A 1.7 kg robot hand has to come off its arm and go back in the same place, and this part joins the two. Measured from the flange's centre, the arm side is ISO 9409-1-50-4-M6: a rim of 63 mm, four M6 threads on a 50 mm circle and a 6 mm dowel on that same circle; the hand's foot is 99 × 75 mm over two bars with 48 mm open between them, and stands between two side plates that reach lower, with M3 threads at (±45, ±31) mm, dowel holes of 3.1 mm, 3.5 mm deep, at (38.5, −31) and (−38.5, 31), and motors that begin 5.7 mm above its lower face. The worst load is 30 N pushed sideways 200 mm up, in a dry laboratory, and five are needed a year.

The push gives 30 × 0.2 = 6 N m. Over the 62 mm between the screw rows that is about 48 N on each corner screw. I cut the plate from 5 mm aluminium sheet. A corner reaches 23 mm past the flange's rim, and even on a strip only 14 mm wide, and 3 mm thick as it is over the recess, the stress is 48 × 23 / 21 = 53 MPa, about a quarter of yield. Printed plastic would creep under the M6 screws.

The laser cuts the 98.5 × 72 mm outline, the 31.5 mm centre hole and two side windows. The side plates stand 99 mm apart, so a plate as wide as the hand's foot would have no clearance between them and might jam; this one has 0.25 mm on each side. One milling set-up from below then adds a recess 63 mm across and 2 mm deep, which centres on the rim, and all the accurate holes. The M6 heads lie on top, in the gap under the motors, so they must be low ones and the plate goes on the arm first. The corner screws lie outside the flange and are countersunk from below, where a driver reaches them. Two pressed 3 mm dowels put the hand back in place. But they and the corner screws fit just as well after half a turn, so the long edge away from the 6 mm dowel hole bears the word PALM, and the hand goes on with its palm to that side. The word is punched by hand in 3 mm letters, which takes no further set-up, and it stays in sight when the hand is on.

CAD program (build123d, mm):

```python
"""Arm adapter. Mates with a tool flange ISO 9409-1-50-4-M6; it stays on the arm under four low-head M6, and the hand is set on its dowels and screwed to its corners"""

import math
from build123d import *

CLEAR_3 = 3.4
ISO_SINK_3 = 6.72
BEARING_PRESS = 0.03
LEAD_IN = 0.3
BOX_IN = 49.5
SIDE_HALF = 36
SIDE_PLAY = 0.25  # between the plate and each side plate
ADAPTER_T = 5
BASE_SCREW = (45, 31)
FLANGE_PCD, FLANGE_BOLT, FLANGE_DOWEL, FLANGE_RECESS = 50, 6.6, 6, (63, 2)  # ISO 9409-1-50-4-M6: the recess, H7, centres on the flange's rim
BASE_DOWEL = (3, 8)
BASE_DOWEL_AT = (38.5, -31)
MARK_AT, MARK_STROKE, MARK_DEPTH = (-5, 1.2), 0.4, 0.3  # the hand also fits after half a turn, so a word on the front edge shows the palm's side
MARK = [[(0, 0), (0, 2.6), (1.6, 2.6), (1.6, 1.3), (0, 1.3)],  # P
        [(2.6, 0), (3.5, 2.6), (4.4, 0)], [(2.9, 0.9), (4.1, 0.9)],  # A
        [(5.4, 2.6), (5.4, 0), (7, 0)],  # L
        [(8, 0), (8, 2.6), (9, 1), (10, 2.6), (10, 0)]]  # M
Z = Vector(0, 0, 1)
CUT = Mode.SUBTRACT
UP_FROM_BASE = (Align.CENTER, Align.CENTER, Align.MIN)


def facing(at, way):
    """A place whose z points along way."""
    return Plane(origin=at, z_dir=way).location


def boss(at, way, d, length, mode=Mode.ADD):
    with Locations(facing(at, way)):
        Cylinder(d / 2, length, align=UP_FROM_BASE, mode=mode)


def bore(at, way, d, depth, mouth=0):
    """A hole from a face inward; mouth is the diameter of its 90 degree countersink or lead-in."""
    boss(at, way, d, depth, CUT)
    if mouth:
        with Locations(facing(at, way)):
            Cone(mouth / 2, d / 2, (mouth - d) / 2, align=UP_FROM_BASE, mode=CUT)


ADAPTER_SCREWS = [(sx * BASE_SCREW[0], sy * BASE_SCREW[1]) for sx in (-1, 1) for sy in (-1, 1)]
FLANGE_BOLTS = [(FLANGE_PCD / 2 * math.cos(a), FLANGE_PCD / 2 * math.sin(a)) for a in (math.radians(45 + 90 * k) for k in range(4))]
ADAPTER_HALF, ADAPTER_CORNER, ADAPTER_BORE, ADAPTER_WINDOW = (BOX_IN - SIDE_PLAY, SIDE_HALF), 2, 31.5, (39.5, 11, 44, 4)  # window: x, width, length, radius
ADAPTER_DOWELS = [(side * BASE_DOWEL_AT[0], side * BASE_DOWEL_AT[1]) for side in (1, -1)]

with BuildPart() as plate:
    with BuildSketch():
        RectangleRounded(2 * ADAPTER_HALF[0], 2 * ADAPTER_HALF[1], ADAPTER_CORNER)
        Circle(ADAPTER_BORE / 2, mode=CUT)
        with Locations((0, FLANGE_PCD / 2)):
            Circle(FLANGE_DOWEL / 2, mode=CUT)
        with Locations((-ADAPTER_WINDOW[0], 0), (ADAPTER_WINDOW[0], 0)):
            RectangleRounded(*ADAPTER_WINDOW[1:], mode=CUT)
    extrude(amount=ADAPTER_T)
    for x, y in ADAPTER_SCREWS:
        bore((x, y, 0), Z, CLEAR_3, ADAPTER_T, ISO_SINK_3)
    for x, y in FLANGE_BOLTS:
        bore((x, y, 0), Z, FLANGE_BOLT, ADAPTER_T)
    for x, y in ADAPTER_DOWELS:
        bore((x, y, 0), Z, BASE_DOWEL[0] - BEARING_PRESS, ADAPTER_T)
    bore((0, 0, 0), Z, *FLANGE_RECESS, FLANGE_RECESS[0] + 2 * LEAD_IN)
    with BuildSketch(Plane.XZ.offset(ADAPTER_HALF[1])):
        for line in MARK:
            for (x0, z0), (x1, z1) in zip(line, line[1:]):
                with Locations((MARK_AT[0] + (x0 + x1) / 2, MARK_AT[1] + (z0 + z1) / 2)):
                    Rectangle(math.dist((x0, z0), (x1, z1)) + MARK_STROKE, MARK_STROKE, rotation=math.degrees(math.atan2(z1 - z0, x1 - x0)))
    extrude(amount=-MARK_DEPTH, mode=CUT)

result = plate.part
```
